A robot's top has a fixed cover in front and a lid behind, flush and with a narrow gap. Two arms under the lid must let it swing up by 100 degrees without showing a hinge. Measure from the hinge's axis, rearward and up.

- The fixed cover's edge ends 9.4 mm behind the axis. Its underside is 2.1 mm up, with stop pads 0.22 mm lower, from 5.4 to 9.4 mm behind.
- The lid starts 10.6 mm behind, with its flat underside 2.1 mm up. Two low ribs there, 32.2 mm apart, locate the arm.
- The arm turns in a slot 32.9 mm wide, whose cheeks have round seats of 3.9 mm diameter, 3 mm deep. The seats are open at the top: the arm drops in from above, and the fixed cover, which is fitted afterwards, keeps it there.
- The arm itself stops the open lid. Someone may then push with 10 N at the lid's free edge, 147 mm from the axis.
- 200,000 a year.

When the lid opens, the arm must pass round the fixed cover's edge, whose furthest corner is about 10.3 mm from the axis. So the arm is a swan neck: an arc of 11.6 mm inner radius dips under the edge, and a leg leads back to the axis. With the lid open, the leg lies flat against the cover's pads and stops it.

A push of 10 N at 147 mm gives each of two arms 0.74 N·m. The neck is 4 mm thick and 32 mm wide, so it sees about 9 MPa. PC-ABS takes that, and matches a lid of the same plastic for welding. A wedge-shaped foot, 12.5 mm long, fits between the ribs for this.

Two stubs of 3.66 mm turn in the seats. The profile is the same along the whole hinge, so the mould draws along the axis and parts in the arm's middle.

The part in FreeCAD (millimetres):

```python
"""Hinge arm. A swan neck about the hinge's axis; x is rearward, y up. Its leg meets the cover when the lid is open."""

import math
import FreeCAD as App
import Part
from FreeCAD import Vector

DRAFT = 0.6
COVER_Z = 75.5
LID_OPEN = 100
HINGE = (22, 73.4)
HINGE_HALF = 16
HINGE_R = 2
FILLET_R = 1.3


def polar(radius, angle):
    return Vector(radius * math.cos(math.radians(angle)), radius * math.sin(math.radians(angle)), 0)


def arc(a, b, c):
    return Part.Arc(a, b, c).toShape()


def line(a, b):
    return Part.LineSegment(a, b).toShape()


def polygon(*points):
    points = [Vector(*p) for p in points]
    return Part.makePolygon(points + points[:1])


def tapered(profile):
    """A solid from z = 0 to HINGE_HALF; profile(t) is its outline with the walls drawn in by t."""
    end = profile(inset).translated(Vector(0, 0, HINGE_HALF))
    return Part.makeLoft([profile(0), end], True, True)


up, inner, outer = COVER_Z - HINGE[1], 11.6, 15.6
inset = HINGE_HALF * math.tan(math.radians(DRAFT))
along, across = polar(1, -LID_OPEN), polar(1, 90 - LID_OPEN)


def leg_and_neck(t):
    """The leg, the fillet and the inner side of the neck, which runs on past the cover."""
    r = HINGE_R - t
    toe = along * (outer - HINGE_R - 0.1)
    # The fillet touches the leg and the inside of the neck
    offset = HINGE_R + FILLET_R
    reach = inner - FILLET_R
    depth = math.sqrt(reach ** 2 - offset ** 2)
    centre = along * depth + across * offset
    bearing = math.degrees(math.atan2(offset, depth)) - LID_OPEN
    fillet_start = centre - across * (FILLET_R + t)
    fillet_mid = centre + polar(FILLET_R + t, (bearing - LID_OPEN - 90) / 2)
    fillet_end = polar(inner + t, bearing)
    neck_end = polar(inner + t, 15)
    # The outer side of this piece lies within the rim
    back_start, back_end = polar(14, 15), polar(14, -85)
    return Part.Wire([
        arc(across * -r, along * -r, across * r),
        line(across * r, fillet_start),
        arc(fillet_start, fillet_mid, fillet_end),
        arc(fillet_end, polar(inner + t, (bearing + 15) / 2), neck_end),
        line(neck_end, back_start),
        arc(back_start, polar(14, -35), back_end),
        line(back_end, toe + across * r),
        arc(toe + across * r, toe + along * r, toe - across * r),
        line(toe - across * r, across * -r),
    ])


def sector(t):
    start = across * t
    return polygon(start, start + along * 22, (22, -22, 0), (22, 8, 0))


def foot(t):
    slope = (4.5 - 1.6) / (25 - 15)
    rise = t * math.hypot(1, slope)

    def under(x):
        return up - 1.6 + slope * (x - 25) + rise

    return polygon((13.5, 4, 0), (13.5, under(13.5), 0), (25 - t, under(25 - t), 0), (25 - t, 4, 0))


def above(t):
    return polygon((5, up - t, 0), (30, up - t, 0), (30, 10, 0), (5, 10, 0))


rim = Part.makeCone(outer, outer - inset, HINGE_HALF)
rim = rim.cut(Part.makeCylinder(12.8, HINGE_HALF)).common(tapered(sector))
side = tapered(leg_and_neck).fuse(rim).fuse(tapered(foot))
side = side.cut(tapered(above)).removeSplitter()

pin = Part.makeCylinder(HINGE_R - 0.17, 3.1, Vector(0, 0, HINGE_HALF - 0.1))
half = side.fuse(pin)
arm = half.fuse(half.mirror(Vector(0, 0, 0), Vector(0, 0, 1))).removeSplitter()

result = arm
Part.show(result)
```
